- Left half of a drone's fuselage with its wing stub; as light as handling allows. 1,500 a year.
- Datum: wing leading edge on the seam plane; x left as seen from ahead of the nose, y aft, z up, in mm.
- Right half: meets it at x 0, with 6 mm pegs, 5 long, at (y, z) −117, 19; 90, −55; 240, −20.
- Battery tray: 73 × 138 × 2, from y −96, underside at z −46; presses down with 42 N. The 52 mm wide pack goes in from above, under a hatch.
- Avionics tray: 69 wide, 2 thick, y 87 to 148, underside at z −26.
- Bulkhead: y 196 to 198, out to x 32.7, z −32.8 to 14.8. Boom socket behind it: 20 mm, to y 266, on the axis.
- Spar sleeve: 12 mm, at y 66, z 4, out to x 99. Root rib from x 90, chord 221.
- Nose frame at y −144: 105 wide, 78 high.
- Wing latch at y 91, x 59 to 100, and an aerial at x 45, y 170, both reached from above.
- In the stub: wing connector, 24 × 8 over its barbs, at y 42, z 3; the root rib's rod socket, 8.4 mm, at y 150, z 3.5, in to x 78.
- At the seam: satellite receiver, 22 square, at y 180, z 10 to 18; two hatch magnets, 6 mm and 5 high, at y −104 and 157, tops at z 17.

The shell has to hold many flat and round parts in line and still be light, so it is moulded in bead foam, with its parting at the seam. From there a core hollows it to a skin of about 4 mm and leaves frames, rails and seats standing.

The battery tray's edge lies 5 mm deep in a rail with 3.5 mm lips. With both halves sharing, 42 N over 2 × 138 × 5 mm² is 0.03 MPa, so the foam carries the pack and not the glue alone. Both trays, bulkhead and boom socket have seats open to the seam and go in before the halves close. The sleeve's hole runs out through the stub, so the sleeve slides in afterwards.

The hatch throat reaches 37 mm from the middle, which passes the 52 mm pack and its straps; a 4 mm ledge beside it carries the hatch. The peg holes are 6.1 mm and 5.5 deep, so the pegs locate without holding the seam open. The lightening pocket under the deck ends at y −124, which leaves 3 mm of foam round the front hole. Run on to y −116, it would break into the hole and leave only about a third of it in foam, above and aft of the peg. The right half's pocket has to end at y −124 too, or its front peg has only that third to stand on; this is asked of its designer. Latch pocket and aerial hole open upward, across the mould's pull, and each takes a slide.

The model, in FreeCAD:

```python
"""Left shell, built as the right half and mirrored at the end.

Here x runs to the right, seen from ahead of the nose, so the part lies at negative x; the brief counts x to the left.
"""

import math
import FreeCAD as App
import Part
from FreeCAD import Vector

DRAFT, FOAM_DRAFT = 1, 2
WALL = 1.2
POD_SKIN = 4
GLUE = 0.1  # glue line
PLY = 2
JOINT_X, RIB_W = 100, 10
STUB_X = JOINT_X - RIB_W
ROOT_CHORD = 221
ROOT_THICKNESS, CAMBER = 0.12, 0.02  # NACA four-digit sections
AFT_THINNING = 0.25  # the cambered ones run out slimmer, as sections for low speeds do
TRAILING_T = 3  # blunt trailing edge
SPAR_Y = 66
SPAR_Z = 4
SLEEVE_D = 12
ROD_Y = 150
ROD_Z = 3.5
ROD_D = 5
ROD_X = 80
PLUG_Y = 42
PLUG_Z = 3
PLUG_W = 22
PLUG_H = 8
PLUG_FLOAT = 0.4
PLUG_BARB = 1
POD_ROWS = [  # y, half width; belly and deck
    (-204, 47.5, -42, 12), (-144, 52.5, -54, 24), (-95, 55, -61, 31), (-50, 57, -64, 35), (0, 57, -64, 37),
    (60, 57, -64, 38), (120, 54, -62, 35), (170, 46, -51, 29), (215, 34, -35, 22), (245, 26, -24, 18), (270, 20, -16, 15)]
NOSE_DOME, TAIL_DOME, POD_Y = 36, 14, (-144, 280)
DECK_FULL, BELLY_FULL = 3.5, 4
BLEND, CROWN = 60, 0.0005  # reach of the wing fillet; lean of the skin away from the seam
BAY_X, THROAT_X, REAR_BAY_X = 41, 37, 30
BAY_FLOOR, BAY_TOP, BULKHEAD_Y = -46, 10, 196
BAY_SIDE = [(-150, -35), (-112, BAY_FLOOR), (110, BAY_FLOOR), (153, -38), (153, BAY_TOP), (-150, BAY_TOP)]
REAR_BAY_SIDE = [(140, -38), (BULKHEAD_Y, -30), (BULKHEAD_Y, 9), (140, 9)]
DECK_POCKET_X, DECK_POCKET = 36, [(-139, 0), (-124, 0), (-124, 19), (-139, 17)]  # half width and side view; it ends ahead of the front peg
TAIL_BAY_Y = (207, 232)  # hollow between the two frames that bed the boom socket
WALL_RIB_Y, WALL_RIB_X, WALL_RIB_TOP = (-90, -35, 35), 37, -20
STUB_ROOM, STUB_RISE, STUB_END = (10, 160, 17.5, 0.02), 2.5, 86  # the aerofoil of the hollow in a wing stub, the rise of its tail, and where it ends
PEGS, PEG_D, PEG_L = [(-117, 19), (90, -55), (240, -20)], 6, 5
BELLY_VENT_X, BELLY_VENT_Y = 9, (156, 184)  # outlet of the cooling air
HATCH_Y = (-110, 163)
LEDGE = 11
LEDGE_LOW, LEDGE_HIGH, LEDGE_RAMP_Y = 17, 25, (-98, -20, 124, 146)
MAGNET_D, MAGNET_T, MAGNET_Y = 6, 5, (-104, 157)
BRIDGE_Y = (84.5, 120)
BRIDGE_Z = 23
AERIAL_X = 45
AERIAL_Y = 170
SMA_Z = 11
SMA_FLANGE = 11
AERIAL_PLATE_X, AERIAL_PLATE_W, AERIAL_WELL_D = (31, 57), 18, 11.2  # the well takes the socket spanner for the nut
LATCH_Y = 91
LATCH_W = 26
SEAT_X = -41
SEAT_NECK_X = -23
THUMB_W = 15
LATCH_FLOOR = 5
BOOM_D = 16
SOCKET_D = 20
SOCKET_Y = (BULKHEAD_Y + PLY, 266)
BOOM_SCREW_Y = 250
BOOM_SCREW_SEAT = -12.5
SOCKET_BOSS_X = 4.5
BATTERY_TRAY_X = 36.5
BATTERY_TRAY_Y = (-96, 42)
BATTERY_SLOT, BATTERY_LIP = 5, 4  # each edge of the tray lies so deep in a rail of its shell, between lips so thick before draft
TRAY_X = 34.5
TRAY_Z = -26
TRAY_SLOT = 3
RAIL_Y = (88, 148)
GPS_W = 22
GPS_Y = 180
GPS_Z = 18
SENSOR_Y = -72
SENSOR_Z = 2


def rect(y0, y1, z0, z1):
    return [(y0, z0), (y1, z0), (y1, z1), (y0, z1)]


def outline(x, points, r=0, grow=0):
    """Wire at x round counterclockwise (y, z) points, its convex corners rounded by r, then grown outward by grow."""
    corners = [Vector(x, y, z) for y, z in points]
    bends = []
    for before, here, after in zip(corners[-1:] + corners, corners, corners[1:] + corners[:1]):
        a = (here - before).cross(Vector(1, 0, 0)).normalize()
        b = (after - here).cross(Vector(1, 0, 0)).normalize()
        lean = (a + b) * (1 / (1 + a.dot(b)))
        if r:
            centre = here - lean * r
            bends.append([centre + way * (r + grow) for way in (a, (a + b).normalize(), b)])
        else:
            bends.append([here + lean * grow])
    edges = []
    for last, bend in zip(bends[-1:] + bends, bends):
        edges.append(Part.makeLine(last[-1], bend[0]))
        if r:
            edges.append(Part.Arc(*bend).toShape())
    return Part.Wire(edges)


def prism(points, x0, x1, draft, r=0):
    """Solid on a (y, z) outline from x0 to x1; it narrows on the way by a positive draft."""
    grow = -abs(x1 - x0) * math.tan(math.radians(draft))
    return Part.makeLoft([outline(x0, points, r), outline(x1, points, r, grow)], True, True)


def cone(d, base, way, length, draft):
    """Round solid from base along way; it narrows on the way by a positive draft."""
    return Part.makeCone(d / 2, d / 2 - length * math.tan(math.radians(draft)), length, base, way)


def foil_z(share, side, length, depth, camber):
    """Height of the upper (1) or lower (-1) face at that share of the chord."""
    half = 5 * (0.2969 * share ** 0.5 - 0.126 * share - 0.3516 * share ** 2 + 0.2843 * share ** 3 - 0.1036 * share ** 4)
    half *= 1 - AFT_THINNING * share ** 3
    return 4 * camber * length * share * (1 - share) + side * (half * depth + TRAILING_T / 2 * share ** 4)


def foil_points(nose, length, depth, camber, count):
    """(y, z) from the upper trailing edge round the nose to the lower one; they crowd at the nose and at the tail."""
    points = []
    for k in range(-count, count + 1):
        share = (1 - math.cos(math.pi * k / count)) / 2
        points.append((nose + share * length, foil_z(share, 1 if k < 0 else -1, length, depth, camber)))
    return points


def ring(points):
    points = [Vector(*p) for p in points]
    curve = Part.BSplineCurve()
    curve.interpolate(Points=points, Parameters=[float(k) for k in range(len(points))])
    return Part.Wire([curve.toShape(), Part.makeLine(points[-1], points[0])])


def pod(y, wall=0):
    """Half width, belly and deck of the pod at y, or of the room inside its wall, on curves that never overshoot the rows."""
    rows = POD_ROWS
    held = min(max(y, rows[0][0]), rows[-1][0])
    dome = max(1 - ((y - held) / (NOSE_DOME if y < 0 else TAIL_DOME)) ** 2, 0) ** 0.5
    k = min(sum(r[0] <= held for r in rows) - 1, len(rows) - 2)
    step = rows[k + 1][0] - rows[k][0]
    t, sizes = (held - rows[k][0]) / step, []
    for i in (1, 2, 3):
        near = [min(max(j, 0), len(rows) - 2) for j in (k - 1, k, k + 1)]
        rates = [(rows[j + 1][i] - rows[j][i]) / (rows[j + 1][0] - rows[j][0]) for j in near]
        p, q = (2 * a * b / (a + b) * step if a * b > 0 else 0 for a, b in zip(rates, rates[1:]))
        size = (1 - t) ** 2 * ((1 + 2 * t) * rows[k][i] + t * p) + t * t * ((3 - 2 * t) * rows[k + 1][i] + (t - 1) * q)
        sizes.append(dome * (size - math.copysign(wall, size)))
    blunt = TRAILING_T / 2 * (1 - dome) * (y > 0)
    return sizes[0], sizes[1] / crown(0) - blunt, sizes[2] / crown(0) + blunt


def crown(x):
    return 1 + CROWN * (STUB_X - abs(x))


def evenly(points, count):
    """Points at even steps along a polyline."""
    run = [0]
    for a, b in zip(points, points[1:]):
        run.append(run[-1] + math.dist(a, b))
    between = []
    for k in range(1, count):
        s = run[-1] * k / count
        i = sum(d <= s for d in run) - 1
        share = (s - run[i]) / (run[i + 1] - run[i])
        between.append(tuple(a + (b - a) * share for a, b in zip(points[i], points[i + 1])))
    return [points[0], *between, points[-1]]


def distance(outline, y, z):
    def to_edge(a, b):
        u, v = b[0] - a[0], b[1] - a[1]
        t = min(max(((y - a[0]) * u + (z - a[1]) * v) / (u * u + v * v), 0), 1)
        return math.hypot(y - a[0] - t * u, z - a[1] - t * v)
    return min(map(to_edge, outline, outline[1:]))


def pod_skin(wall=0):
    """Right half of the pod with its wing stub, or the room inside: one loft from the stub's aerofoil over the fillet to the seam."""
    nose, chord, *_ = section = STUB_ROOM if wall else (0, ROOT_CHORD, ROOT_THICKNESS * ROOT_CHORD, CAMBER)
    count, rise = 28, STUB_RISE * bool(wall)
    stub = [(y, z + rise * (y - nose) / chord) for y, z in foil_points(*section, count)]
    tips, rails = (POD_ROWS[0][0] - NOSE_DOME, POD_ROWS[-1][0] + TAIL_DOME), []
    for k, (y0, z0) in enumerate(stub):
        upper, share = k <= count, (y0 - nose) / chord
        face, full = (stub[:count + 1], DECK_FULL) if upper else (stub[count:], BELLY_FULL)
        y1 = y0 + (tips[0] - nose) * (1 - share) ** 4 + (tips[1] - nose - chord) * share ** 4
        z1, rail = pod(y1, wall)[1 + upper], [(STUB_X, y0, z0)]
        start = (1 - abs(z0 / pod(y0, wall)[1 + upper]) ** full) ** (1 / full)
        for i in range(1, 90):
            t = 1 - math.cos(math.pi * i / 180) ** 3
            y, z = y0 + (y1 - y0) * t, z0 + (z1 - z0) * t
            sizes = pod(y, wall)
            width = max(1 - abs(z / sizes[1 + upper]) ** full, 0) ** (1 / full)
            flare = 1 - math.sqrt(1 - max(1 - distance(face, y, z) / (BLEND + wall), 0) ** 2)
            x = width * (sizes[0] + (STUB_X / start - sizes[0]) * flare)
            rail.append((x, y, z * crown(x)))
        rails.append(evenly([*rail, (0, y1, z1 * crown(0))], 18))
    return Part.makeLoft([ring(points) for points in zip(*rails)], True, False, False, 8)


def ledge_line():
    """Side outline of the hatch opening, from the ledge up."""
    a, b, c, d = LEDGE_RAMP_Y
    return [(HATCH_Y[0], LEDGE_LOW), (a, LEDGE_LOW), (b, LEDGE_HIGH), (c, LEDGE_HIGH), (d, LEDGE_LOW), (HATCH_Y[1], LEDGE_LOW), (HATCH_Y[1], 90), (HATCH_Y[0], 90)]


def shell_hollow():
    """The room inside the right shell's skin, less the frames, rails and bosses that stand in it."""
    a, b, c, d = LEDGE_RAMP_Y
    stands = [  # side outline, inner end
        ([(POD_Y[0] - 15, 8), (a, 8), (a + 10, LEDGE_LOW - 5), (b, LEDGE_HIGH - 6), (BRIDGE_Y[0] - 8, LEDGE_HIGH - 6), (BRIDGE_Y[0] - 4, LEDGE_LOW - 1), (c, LEDGE_LOW - 1), (d, 7),
          (BULKHEAD_Y, 7), (BULKHEAD_Y, 70), (POD_Y[0] - 15, 70)], -1),
        *[(rect(y - 4.2, y + 4.2, -90, 70), -1) for y in WALL_RIB_Y],
        (rect(BULKHEAD_Y - 5, TAIL_BAY_Y[0], -90, 75), -1),
        (rect(PEGS[1][0] - 8, PEGS[1][0] + 8, -90, BAY_FLOOR), -1),
        (rect(RAIL_Y[0] - 1, BAY_SIDE[3][0] + 1, TRAY_Z - 4.5, TRAY_Z + PLY + 4.5), BAY_X - 1),
        (rect(SENSOR_Y - 12, SENSOR_Y + 12, SENSOR_Z - 8, 70), BAY_X - 1),
        (rect(SPAR_Y - 10.5, SPAR_Y + 10.5, SPAR_Z - 10.5, 70), BAY_X - 1),
        (rect(SPAR_Y, LATCH_Y + LATCH_W / 2 + 4, LATCH_FLOOR - 4, 70), JOINT_X + SEAT_X - 4),
        (rect(ROD_Y - 9, BULKHEAD_Y, -90, 70), ROD_X - 6),
    ]
    room = pod_skin(POD_SKIN)
    room = room.common(prism(rect(POD_Y[0] - 8, TAIL_BAY_Y[1], -80, 60), STUB_END, STUB_END - STUB_X, -DRAFT))
    for points, inner in stands:
        room = room.cut(prism(points, STUB_X, inner, DRAFT))
    return room


def bay_room():
    """What the right shell is hollowed by from its seam."""
    def sink(depth, points, draft=DRAFT, r=0):
        return prism(points, depth, -1, -draft, r)

    room = sink(BAY_X, BAY_SIDE, r=3)
    for y in WALL_RIB_Y:
        room = room.cut(prism(rect(y - 2.8, y + 2.8, BAY_FLOOR - 4, WALL_RIB_TOP), BAY_X + 1, WALL_RIB_X, FOAM_DRAFT, 2))
    room = room.fuse(shell_hollow())
    room = room.cut(prism(rect(RAIL_Y[0], BAY_SIDE[3][0] + 3, TRAY_Z - 3.8, TRAY_Z + PLY + 3.8), BAY_X + 0.5, TRAY_X - TRAY_SLOT, FOAM_DRAFT))
    room = room.cut(prism(rect(BATTERY_TRAY_Y[0] - BATTERY_LIP, BATTERY_TRAY_Y[1] + BATTERY_LIP, BAY_FLOOR - BATTERY_LIP, BAY_FLOOR + PLY + BATTERY_LIP),
                          ROD_X - 20, BATTERY_TRAY_X - BATTERY_SLOT, DRAFT))
    rooms = [
        room,
        sink(REAR_BAY_X, [REAR_BAY_SIDE[0], *[(y + 1, z) for y, z in REAR_BAY_SIDE[1:3]], REAR_BAY_SIDE[3]]),
        sink(DECK_POCKET_X, DECK_POCKET, r=1.5),
    ]
    # hatch opening: throat, seat, notch for the bridge, magnet pockets
    rooms += [
        sink(THROAT_X, rect(HATCH_Y[0] + LEDGE, HATCH_Y[1] - LEDGE, 0, 30)),
        sink(BAY_X, ledge_line()),
        sink(BAY_X - 0.5, rect(BRIDGE_Y[0] - 0.2, BRIDGE_Y[1] + 0.2, BRIDGE_Z - WALL, 30)),
    ]
    for y in MAGNET_Y:
        rooms.append(Part.makeCylinder((MAGNET_D + GLUE) / 2, MAGNET_T + 1, Vector(0, y, LEDGE_LOW - MAGNET_T - GLUE)))
    rooms.append(sink(BELLY_VENT_X, rect(*BELLY_VENT_Y, -75, -30), r=3))
    # slots for both trays and the bulkhead, closed at their ends but for the front of the avionics tray's; pocket for the receiver
    rooms += [
        sink(BATTERY_TRAY_X + GLUE, rect(BATTERY_TRAY_Y[0] - GLUE, BATTERY_TRAY_Y[1] + GLUE, BAY_FLOOR - GLUE / 2, BAY_FLOOR + PLY + GLUE / 2), 0.5),
        sink(TRAY_X + GLUE, rect(RAIL_Y[0] - 2, RAIL_Y[1] + GLUE, TRAY_Z - GLUE / 2, TRAY_Z + PLY + GLUE / 2), 0.5),
        sink(REAR_BAY_X + TRAY_SLOT, rect(BULKHEAD_Y - GLUE, BULKHEAD_Y + PLY + GLUE, -33, 15), 0.5),
        sink(GPS_W / 2 + 0.2, rect(GPS_Y - GPS_W / 2 - 0.2, GPS_Y + GPS_W / 2 + 0.2, 0, GPS_Z), 0.5),
    ]
    # way in for the aerial plate, its slot, and room for the socket under it
    (inner, outer), half, room_w = AERIAL_PLATE_X, AERIAL_PLATE_W / 2 + GLUE / 2, SMA_FLANGE / 2 + 0.3
    rooms += [
        sink(inner, rect(AERIAL_Y - half - 0.3, AERIAL_Y + half + 0.3, 0, SMA_Z + PLY + 0.4), 0.5),
        sink(outer + GLUE, rect(AERIAL_Y - half, AERIAL_Y + half, SMA_Z - GLUE / 2, SMA_Z + PLY + GLUE / 2), 0.5),
        sink(AERIAL_X + room_w, rect(AERIAL_Y - room_w, AERIAL_Y + room_w, 0, SMA_Z + 1), 0.5),
    ]
    # through the stub: spar sleeve and wing leads
    plug_w, plug_h = PLUG_W / 2 + PLUG_BARB + PLUG_FLOAT + 0.2, PLUG_H / 2 + PLUG_FLOAT + 0.2
    rooms += [
        cone(SLEEVE_D + GLUE, Vector(STUB_X + 1, SPAR_Y, SPAR_Z), Vector(-1, 0, 0), STUB_X + 2, -0.5),
        sink(STUB_X + 1, rect(PLUG_Y - plug_w, PLUG_Y + plug_w, PLUG_Z - plug_h, PLUG_Z + plug_h), r=1),
    ]
    # boom socket with its flange, keys and screw
    profile = [(0, BULKHEAD_Y + 1), (14.3, BULKHEAD_Y + 1), (14.3, SOCKET_Y[0] + 2.2), (SOCKET_D / 2 + GLUE, SOCKET_Y[0] + 2.3), (SOCKET_D / 2 - 0.5, SOCKET_Y[1] + 0.2),
               (BOOM_D / 2 + GLUE, SOCKET_Y[1] + 0.3), (BOOM_D / 2 + GLUE, POD_Y[1] + 6), (0, POD_Y[1] + 6)]
    socket = Part.Face(Part.makePolygon([Vector(x, y, 0) for x, y in profile + profile[:1]]))
    rooms += [
        socket.revolve(Vector(0, 0, 0), Vector(0, 1, 0), 360),
        sink(13.3, rect(SOCKET_Y[0] + 1, SOCKET_Y[0] + 42.5, -1, 1)),
        sink(SOCKET_BOSS_X + 0.3, rect(SOCKET_Y[0] + 1, BOOM_SCREW_Y + 6, BOOM_SCREW_SEAT - 0.8, 0)),
        Part.makeCylinder(7.5 / 2, 60, Vector(0, BOOM_SCREW_Y, BOOM_SCREW_SEAT - 60)),
    ]
    return rooms


def seat_outline(z, grow=0):
    """Plan of the latch seat, with the round finger well."""
    neck = THUMB_W / 2 + 2 + grow
    side = LATCH_W / 2 + grow
    well_x, neck_x = SEAT_X - grow + neck, SEAT_NECK_X - grow
    plan = [(well_x, -neck), (neck_x, -neck), (neck_x, -side), (grow, -side), (grow, side), (neck_x, side), (neck_x, neck), (well_x, neck)]
    points = [Vector(JOINT_X + x, LATCH_Y + y, z) for x, y in plan]
    well = Part.Arc(points[-1], Vector(JOINT_X + SEAT_X - grow, LATCH_Y, z), points[0])
    return Part.Wire(Part.makePolygon(points).Edges + [well.toShape()])


def deck_pockets():
    """Latch pocket and aerial hole, sunk from above."""
    floor = LATCH_FLOOR - 0.05
    latch = Part.makeLoft([seat_outline(floor), seat_outline(floor + 80, 80 * math.tan(math.radians(DRAFT)))], True, True)
    aerial = cone(AERIAL_WELL_D, Vector(AERIAL_X, AERIAL_Y, SMA_Z + PLY / 2 + 0.5), Vector(0, 0, 1), 75, -DRAFT)
    return [latch, aerial]


def shell():
    half = pod_skin().common(prism(rect(*POD_Y, -80, 60), -1, JOINT_X - 1, 0.6))
    for room in bay_room() + deck_pockets():
        half = half.cut(room)
    return half.cut(cone(ROD_D + 3.6, Vector(ROD_X - 2, ROD_Y, ROD_Z), Vector(1, 0, 0), 15, -DRAFT))


part = shell()
for y, z in PEGS:
    part = part.cut(cone(PEG_D + GLUE, Vector(0, y, z), Vector(1, 0, 0), PEG_L + 0.5, FOAM_DRAFT))

result = part.removeSplitter().mirror(Vector(0, 0, 0), Vector(1, 0, 0))
Part.show(result)
```
